Background: a clamp on the front of a plywood wall, 6 mm thick, carries a drone's rotor tube. Once the nacelle is closed, nobody can reach behind the wall, yet the clamp must come off and go on again from the front. This piece takes its bolts from behind.

Origin on the tube's axis, seen from the front, in mm:
- three M3 x 20 bolts at (9, 10.5), (−9, 10.5) and (−9, −10.5); the clamp itself is 8 thick;
- the tube, 16 in diameter, passes through the middle;
- ribs stand 13.5 to either side, and the foam roof is 14.5 above the axis;
- up to 75 N pulls on a single bolt.

Two per aircraft, so 600 a year.

Loose nuts would each need a way to stop them turning and falling. One plate with three threads does it, and is simply glued to the back of the wall.

I cut it from 3 mm aluminium sheet, 5052, by laser, then tap the holes and tumble off the burrs. An M3 thread gets about six turns in that thickness, far more than 75 N asks for. The bolts pass 8 + 6 + 3 = 17 mm of clamp, wall and plate, so they come through with full thread.

The plate is 26 x 28 mm with corners of 3 mm, which leaves half a millimetre to the ribs and the roof. The tube's hole is 16.8 mm, so that the tube never touches it. The fourth corner has no thread, since no bolt comes there. At least 2 mm of metal remains between any thread and the edge.

CAD program (CadQuery, mm):

```python
"""Nut plate."""

import cadquery as cq

TUBE = (16, 12)
NUT_PLATE = (26, 28, 3.04)
CLAMP_BOLTS = [(9, 10.5), (-9, 10.5), (-9, -10.5)]  # one jaw has no bolt and stays free to close

# behind the firewall, so that the clamp comes off from outside
plate = (
    cq.Workplane("XY")
    .box(*NUT_PLATE, centered=(True, True, False))
    .edges("|Z")
    .fillet(3)
    .cut(cq.Workplane("XY").circle((TUBE[0] + 0.8) / 2).extrude(NUT_PLATE[2]))
    .cut(cq.Workplane("XY").pushPoints(CLAMP_BOLTS).circle(1.5).extrude(NUT_PLATE[2]))
)

result = plate
```
